On a spraying drone's left leg, as seen from in front of the machine, a folding boom carries the nozzle. The datum is on the leg's axis, with X along the spread boom, rising 17° outwards; the leg, a 25 mm tube, leans 21.5° from upright. An M4 bolt crosses the leg 25 mm above the datum, and another fitting begins 27 mm below it, along the leg. The boom's root is a 26 mm square block with a round inner end. It turns on an M5 bolt at X 55, skewed by 50° about the boom's axis, so the boom folds 90° up and to the rear. Rubber washers stand 1.2 mm proud on both of its sides and should drag lightly. Both end positions need stops. A hard landing gives about 15 N m downwards at the pivot. 100 a year, in spray.

A skewed slot between cheeks, joined to a leaning ring, has no common direction for a mould or a cutter. At 100 a year, nylon powder printing makes it in one piece.

The ring is 38 mm outside and 76 mm long, with a 25.3 mm bore. It ends 4 mm above the fitting below. The M4 bolt passes between flat pads.

The cheeks leave 0.8 mm on each side of the boom's root. Washers standing 1.2 mm proud are squeezed by 0.4 mm, which gives the drag.

A floor under the root stops the spread boom. It begins 16 mm beyond the pivot and runs to the bracket's end, 45 mm out. Only the part of the landing moment about the skewed pivot reaches it: 15 × cos 50° = 9.6 N m, or about 210 N at that end. A web inboard of the root stops the folded boom. Wells sink the M5 bolt's head and nut into the cheeks, and the slot's mouth widens so that the washers enter without tearing.

CAD program (CadQuery, mm):

```python
"""Left boom bracket, as seen from in front of the machine; -Y is the rear."""

import cadquery as cq

M4_CLEAR = 4.5
LEAD_IN = 0.5
PRINT_PLAY = 0.3  # on the diameter of a printed socket
LEG_SPLAY = 21.5
LEG_D = 25
LEG_END = 582
CLAMP_AT = 185
BRACKET_BOLT = 500
BOLT_SPAN = 34
BOOM_AT = 525
BOOM_RISE = 17
BOOM_PIVOT = 55
BOOM_ROOT_W = 26
BOOM_SKEW = 50  # the boom folds up and to the rear
BOOM_EYE = 5.3
FRICTION_GAP = 0.8
BOOM_BOLT_SPAN, BOOM_BOLT_WELL, BOOM_NUT_WELL, BOOM_STOP = 37, 11, 15, 16
BRACKET_W, BRACKET_RING_D, BRACKET_RING, BRACKET_L, BRACKET_FLARE = 44, 38, (472, 548), 100, 36
BRACKET_SIDE = [(0, -21), (BRACKET_L, -22), (BRACKET_L, 14), (22, 48), (0, 48)]
TO_Y = cq.Location((0, 0, 0), (1, 0, 0), -90)
BOOM_ON_LEG = cq.Location((0, 0, -BOOM_AT)) * cq.Location((0, 0, 0), (0, 1, 0), LEG_SPLAY - BOOM_RISE)


def rod(diameter, start, end, at):
    """A cylinder along the Z of a place."""
    return cq.Workplane(cq.Plane(at)).workplane(offset=start).circle(diameter / 2).extrude(end - start)


def lead_in(diameter, at, size=LEAD_IN):
    """The chamfer at the mouth of a bore; Z of the place points out of the bore."""
    cone = cq.Solid.makeCone(diameter / 2, diameter / 2 + size, size, cq.Vector(0, 0, -size))
    return cq.Workplane(obj=cone.moved(at))


def cross_bolt_pad(body, at):
    body = body.union(rod(11, -BOLT_SPAN / 2, BOLT_SPAN / 2, at * TO_Y))
    for way in (-1, 1):
        body = body.cut(rod(11, way * BOLT_SPAN / 2, way * BOLT_SPAN, at * TO_Y))
    return body.cut(rod(M4_CLEAR, -BOLT_SPAN, BOLT_SPAN, at * TO_Y))


def make_right_boom_bracket():
    leg, half = BOOM_ON_LEG.inverse, BOOM_ROOT_W / 2
    web, cheek, pivot = BOOM_PIVOT - half, half + FRICTION_GAP, cq.Location((BOOM_PIVOT, 0, 0)) * TO_Y
    floor, end = BOOM_PIVOT + BOOM_STOP, BRACKET_L + 1

    bracket = (
        cq.Workplane("XZ")
        .polyline(BRACKET_SIDE)
        .close()
        .extrude(BRACKET_W / 2, both=True)
        .edges("|Y and (not <X)")
        .fillet(3)
    )
    flare = (
        cq.Workplane("XY")
        .polyline([(0, BRACKET_RING_D / 2 - 1), (BRACKET_FLARE, BRACKET_W / 2), (0, BRACKET_W / 2)])
        .close()
        .extrude(BRACKET_L, both=True)
    )
    bracket = bracket.cut(flare).cut(flare.mirror("XZ"))
    bracket = bracket.union(rod(BRACKET_RING_D, -BRACKET_RING[1], -BRACKET_RING[0], leg))

    # the floor stops the spread boom, the web the folded one
    room = (
        cq.Workplane("XZ")
        .polyline([
            (web - 2, -half - 1), (floor, -half - 1), (floor, -half), (end, -half),
            (end, BRACKET_L), (web, BRACKET_L), (web, BOOM_STOP), (web - 2, BOOM_STOP),
        ])
        .close()
        .extrude(cheek, both=True)
    )
    # lead-in for the friction washers
    washers = (
        cq.Workplane("XY")
        .workplane(offset=2 - half)
        .polyline([(floor, -cheek), (end, -cheek - 1), (end, cheek + 1), (floor, cheek)])
        .close()
        .extrude(BRACKET_L)
    )
    eye = rod(BOOM_EYE, -BRACKET_W, BRACKET_W, pivot)
    bolt_well = rod(BOOM_BOLT_WELL, -BRACKET_L, -BOOM_BOLT_SPAN / 2, pivot)
    nut_well = rod(BOOM_NUT_WELL, BOOM_BOLT_SPAN / 2, BRACKET_L, pivot)
    for tool in (room, washers, eye, bolt_well, nut_well):
        bracket = bracket.cut(tool.rotate((0, 0, 0), (1, 0, 0), -BOOM_SKEW))

    bracket = cross_bolt_pad(bracket, leg * cq.Location((0, 0, -BRACKET_BOLT)))
    bracket = bracket.cut(rod(LEG_D + PRINT_PLAY, -LEG_END, -CLAMP_AT, leg))
    return bracket.cut(lead_in(LEG_D + PRINT_PLAY, leg * cq.Location((0, 0, -BRACKET_RING[0]))))


result = make_right_boom_bracket().mirror("XZ")
```
